- Closes a 500 mL polystyrene bottle of sterile filtrate for storage. It comes wrapped by itself and is put on by a gloved hand.
- From the bottle's rim downward: GL45 thread, 45 x 4, right hand, one start, from 2 to 12 mm; a neck ring of 48 mm at 21.5 mm, which the cap must not touch.
- The rim is 38.2 mm inside and 42.2 mm outside.
- A foam ring, 45.8 x 33 x 1.5 mm, goes between cap and rim. It must stay in the cap and is squeezed to 1 mm.
- Closing torque: 1 N·m.
- Room: 60 mm across, 10 mm above the rim.
- Watery liquid may touch the inside; 4 to 40 °C; irradiated once.
- Needed: 500,000 a year.

The foam ring should be the only stop. The cap's edge ends 20 mm below the rim when closed, 1.5 mm above the neck ring, while only 1 mm of foam remains to be crushed. The cap therefore can't run onto the ring first.

Above the thread is a plain seat 45 mm across, which holds the 45.8 mm foam ring by its edge. At the mouth, a lead-in and a plain guide 45.8 mm wide set the cap straight before the thread, of two turns, takes hold.

HDPE slides well on polystyrene and doesn't crack when overtightened. It is injection moulded on a collapsible core, fed in the middle of the 2 mm top. An unscrewing core would jam: its end, which forms the 45 mm seat, can't pass the thread's ridges, about 42.3 mm across. At 1 N·m the glove must pass 1,000 / 25.8 = 39 N round the edge, so 24 round ribs stand on the outside. They taper upward to leave the mould.

CAD program (CadQuery, mm):

```python
"""Storage cap, top up; heights from its open edge, with the bottle's rim at 20 when closed.

bottle_h, thread_top and collar_z (the closed cap's edge) are heights from the bottle's foot.
"""

import cadquery as cq

thread_d, thread_pitch = 45, 4
thread_lead = 2
thread_turns = 2
bottle_h = 111.5
thread_top = bottle_h - thread_lead
cap_r = 25
cap_wall = 2
cap_ribs, cap_rib_d = 24, 2
gasket_t = 1.5
gasket_squeeze = 0.5
mouth_r, mouth_lead, ceiling = 22.9, 0.7, 21
collar_z = bottle_h + gasket_t - gasket_squeeze - ceiling
thread_start = thread_top - collar_z - thread_turns * thread_pitch


def threaded_mouth():
    """Half section of the inside of the cap: lead-in, plain guide, GL45 thread, gasket seat."""
    return [(0, 0), (mouth_r + mouth_lead, 0), (mouth_r, mouth_lead), (mouth_r - 0.2, thread_start - 0.5), (thread_d / 2, thread_start),
            (thread_d / 2, ceiling), (0, ceiling)]


top = (cap_r - 0.3, ceiling + cap_wall)
mouth = cq.Workplane("XZ").polyline(threaded_mouth()).close().revolve(360, (0, 0, 0), (0, 1, 0))
rib = cq.Solid.makeCone(cap_rib_d / 2, cap_rib_d / 2 - 0.3, ceiling)
ribs = cq.Workplane("XY").polarArray(cap_r - 0.2, 0, 360, cap_ribs).eachpoint(lambda loc: rib.moved(loc))

cap = (
    cq.Workplane("XZ")
    .polyline([(0, 0), (cap_r, 0), top, (0, top[1])])
    .close()
    .revolve(360, (0, 0, 0), (0, 1, 0))
    .faces(">Z")
    .edges()
    .fillet(cap_wall / 2)
    .cut(mouth)
    .union(ribs)
)

result = cap
```
